Holds a motor stator and joins an actuator's parts. Stations run rearward from the barrel's end face; angles are seen along the axis.

- Barrel: 79 outside; 64 H6 socket, 3 deep; four M3 on 71 at 0, 90, 180, 270; dowel at 247.5.
- Stator: 59.9 diameter, bonded into the bore, -1.5 to 14.5; tab 2.8 wide to radius 30.8 at 270.
- Bearing plate: 60 spigot from 19.5; flange seats at 21; six M2 on 64.5 every 60; dowel at 90.
- Rear housing: 69 bore, seats at 18; on 75: M3 at 8, 60, 120, 172, 240, 300, M2 at 52, 128, 270, dowel at 330.
- Terminal covers at 32 and 148: flat base 42.5 from the axis, stations 1.5 to 14; M2 31.5 apart at 7.75. Plugs and wires pass beneath.
- Dowels: 2 mm.
- About 5 W of heat; vacuum, -40 to 80 °C; 20 yearly.

Heat and wiring shape this piece. In vacuum the stator loses its heat mainly through metal, so the wall is aluminium 6061-T6, 10.5 mm thick between the 60 mm bore and the 81 mm outside.

It is bored and contoured on a stub, which is then turned away. The two 36 mm wide pads are finished in soft jaws. Under each, a channel 17 mm wide runs out to radius 38, and a 10.1 × 15.5 mm window opens into it, so plugs can be led up from inside. The channels start 4 mm behind the front face and leave the front spigot whole.

A 58 mm lip stops the stator. The bond that holds it also fills the 0.05 mm gap round it, which if left empty would carry almost no heat in vacuum. Its tab lies in a broached keyway, 3 mm wide, which runs right through so that the broach can pass. Spigots of 64 and 68.94 mm centre the neighbours. Against a titanium barrel the front one tightens when hot: from 20 to 80 °C the aluminium outgrows the titanium by 64 × 60 × 0.000015 = 0.058 mm, and an h6 spigot in the H6 socket has at most 0.038 mm of play. At -40 °C the play grows by the same 0.058 mm. So that fit needs a temperature test.

CAD program (FreeCAD, mm):

```python
"""Motor housing."""

import math
import FreeCAD as App
import Part
from FreeCAD import Vector

EDGE = 0.3  # broken edge and lead-in
BLEND = 3.5  # root of a pad
PITCH = {2: 0.4, 3: 0.5}
DOWEL_D, DOWEL_L, DOWEL_HOLE, DOWEL_PLAY = 2, 6, 3.5, 0.1
BARREL_AT = 14
BARREL_L = 29
HOUSING_D, HOUSING_L = 81, 18
HOUSING_AT = BARREL_AT + BARREL_L
BODY_PCD = 71
COVER_PCD, COVER_SCREWS = 75, (8, 60, 120, 172, 240, 300)  # unevenly spaced
POWER_SIDE, SIGNAL_SIDE = 148, 32
PAD_H, PAD_W = 42.5, 36
BOX_AT = 44.5
BOX_L = 12.5
EAR_SCREWS = 31.5
BOX_WALL, BOX_ROOM_W, POCKET_R, WINDOW_DEEP = 1.2, 15.5, 2.2, 8
CHANNEL_W, CHANNEL_H, CHANNEL_START = 17, 38, 4
SIX = range(0, 360, 60)
SPIGOT_L = 2.5
HOUSING_SPIGOT_D = 64
BARREL_SCREWS = (0, 90, 180, 270)
MIDDLE_DOWEL = 247.5
REAR_DOWEL = 330
PLATE_DOWEL = 90
STATOR_D = 60
STATOR_KEY = 270
STATOR_KEY_W = 3
STATOR_KEY_R = 31
STATOR_AT = 41.5
STATOR_STOP_D = 58
REAR_SPIGOT_D, REAR_SPIGOT_L, REGISTER = 69, 3, 0.06
PLATE_PCD = 64.5
PLATE_DOWEL_PROUD = 1.2
REAR_SCREWS = (52, 128, 270)
HOUSING_END_Z, STATOR_Z = HOUSING_L + REAR_SPIGOT_L, STATOR_AT - HOUSING_AT
HOUSING_OUTSIDE = [
    (HOUSING_SPIGOT_D, -SPIGOT_L, EDGE), (HOUSING_SPIGOT_D, 0),
    (REAR_SPIGOT_D - REGISTER, 0), (REAR_SPIGOT_D - REGISTER, HOUSING_END_Z, EDGE)]
HOUSING_INSIDE = [(STATOR_STOP_D, -SPIGOT_L), (STATOR_STOP_D, STATOR_Z), (STATOR_D, STATOR_Z), (STATOR_D, HOUSING_END_Z, EDGE)]
HOUSING_TAP = 7
COVER_TAP = 7.8
M2_TAP = 4.7
PAD_TAP = 4.2
ORIGIN, Z_AXIS = Vector(0, 0, 0), Vector(0, 0, 1)


def polar(radius, angle, z=0):
    return Vector(radius * math.cos(math.radians(angle)), radius * math.sin(math.radians(angle)), z)


def ring(pcd, angles, z=0):
    """Points on a pitch circle."""
    return [polar(pcd / 2, angle, z) for angle in angles]


def broken(corners):
    """The (diameter, z) points of a closed profile, with its chamfers put in."""
    points = []
    for before, here, after in zip(corners[-1:] + corners[:-1], corners, corners[1:] + corners[:1]):
        if len(here) == 2:
            points.append(here)
            continue
        for other in (before, after):
            share = here[2] / math.hypot((other[0] - here[0]) / 2, other[1] - here[1])
            points.append((here[0] + (other[0] - here[0]) * share, here[1] + (other[1] - here[1]) * share))
    return points


def half_section(outside, inside):
    """The face to revolve about z."""
    points = [Vector(d / 2, 0, z) for d, z in broken(outside + inside[::-1])][::-1]
    return Part.Face(Part.makePolygon(points + points[:1]))


def drilled(d, depth, points, axis=Z_AXIS):
    """A hole from each point; a negative depth runs against the axis."""
    direction = axis * (1 if depth > 0 else -1)
    return [Part.makeCylinder(d / 2, abs(depth), point, direction) for point in points]


def tapped(d, depth, points, axis=Z_AXIS):
    """A blind thread, drilled 1.5 pitches deeper."""
    deeper = depth + 1.5 * PITCH[d] * (1 if depth > 0 else -1)
    return drilled(d, depth, points, axis) + drilled(d - PITCH[d], deeper, points, axis)


def rounded(length, width, height, radius=POCKET_R):
    """A block centred on z, with its upright edges rounded."""
    block = Part.makeBox(length, width, height, Vector(-length / 2, -width / 2, 0))
    return block.makeFillet(radius, [e for e in block.Edges if e.BoundBox.ZLength > height / 2])


def pair(spacing, x, z):
    return [Vector(x, -spacing / 2, z), Vector(x, spacing / 2, z)]


def housing_outline():
    """The round body with its two pads, blended at their roots."""
    r = HOUSING_D / 2
    lean = math.degrees(math.asin((PAD_W / 2 + BLEND) / (r + BLEND)))
    centre = polar(r + BLEND, lean)
    half = [
        polar(r, lean),
        centre + polar(BLEND, lean / 2 - 135),
        Vector(centre.x, PAD_W / 2, 0),
        Vector(PAD_H, PAD_W / 2, 0)]
    edges = []
    for side, following in ((SIGNAL_SIDE, POWER_SIDE), (POWER_SIDE, SIGNAL_SIDE + 360)):
        turn = App.Rotation(Z_AXIS, side)
        a1, a2, a3, a4 = [turn.multVec(Vector(p.x, -p.y, 0)) for p in half]
        b1, b2, b3, b4 = [turn.multVec(p) for p in half]
        edges += [
            Part.Arc(a1, a2, a3).toShape(),
            Part.LineSegment(a3, a4).toShape(),
            Part.LineSegment(a4, b4).toShape(),
            Part.LineSegment(b4, b3).toShape(),
            Part.Arc(b3, b2, b1).toShape(),
            Part.Arc(b1, polar(r, (side + following) / 2), polar(r, following - lean)).toShape()]
    return Part.Face(Part.Wire(edges))


def slot(angle, width, inner, outer, radius):
    """A radial slot with round corners."""
    block = rounded(outer - inner, width, HOUSING_END_Z, radius)
    return block.translated(Vector((inner + outer) / 2, 0, CHANNEL_START)).rotated(ORIGIN, Z_AXIS, angle)


CHANNEL = (CHANNEL_W, STATOR_D / 2 - 10, CHANNEL_H, BLEND)
WINDOW_Z = BOX_AT + BOX_L / 2 - HOUSING_AT
PLATE_DOWEL_HOLE = DOWEL_L - PLATE_DOWEL_PROUD + 0.5


def window(angle):
    """The opening below the room in a terminal cover."""
    block = rounded(BOX_L - 2 * BOX_WALL, BOX_ROOM_W, WINDOW_DEEP)
    block = block.rotated(ORIGIN, Vector(0, 1, 0), 90)
    return block.translated(Vector(PAD_H - WINDOW_DEEP, 0, WINDOW_Z)).rotated(ORIGIN, Z_AXIS, angle)


part = housing_outline().extrude(Vector(0, 0, HOUSING_L))
part = part.cut(Part.makeCylinder(HOUSING_SPIGOT_D / 2, HOUSING_L))
part = part.fuse(half_section(HOUSING_OUTSIDE, HOUSING_INSIDE).revolve(ORIGIN, Z_AXIS, 360)).removeSplitter()

cuts = []
for side in (POWER_SIDE, SIGNAL_SIDE):
    cuts += [slot(side, *CHANNEL), window(side)]
    turn = App.Rotation(Z_AXIS, side)
    ears = [turn.multVec(p) for p in pair(EAR_SCREWS, PAD_H, WINDOW_Z)]
    cuts += tapped(2, -PAD_TAP, ears, polar(1, side))
cuts += tapped(3, HOUSING_TAP, ring(BODY_PCD, BARREL_SCREWS))
cuts += tapped(3, -COVER_TAP, ring(COVER_PCD, COVER_SCREWS, HOUSING_L))
cuts += tapped(2, -M2_TAP, ring(PLATE_PCD, SIX, HOUSING_END_Z) + ring(COVER_PCD, REAR_SCREWS, HOUSING_L))
key = Part.makeBox(STATOR_KEY_R, STATOR_KEY_W, SPIGOT_L + HOUSING_END_Z, Vector(0, -STATOR_KEY_W / 2, -SPIGOT_L))
cuts.append(key.rotated(ORIGIN, Z_AXIS, STATOR_KEY))
cuts += drilled(DOWEL_D + DOWEL_PLAY, DOWEL_HOLE, ring(BODY_PCD, [MIDDLE_DOWEL]))
cuts += drilled(DOWEL_D, -DOWEL_HOLE, ring(COVER_PCD, [REAR_DOWEL], HOUSING_L))
cuts += drilled(DOWEL_D, -PLATE_DOWEL_HOLE, ring(PLATE_PCD, [PLATE_DOWEL], HOUSING_END_Z))
for piece in cuts:
    part = part.cut(piece)

result = part.removeSplitter()
Part.show(result)
```
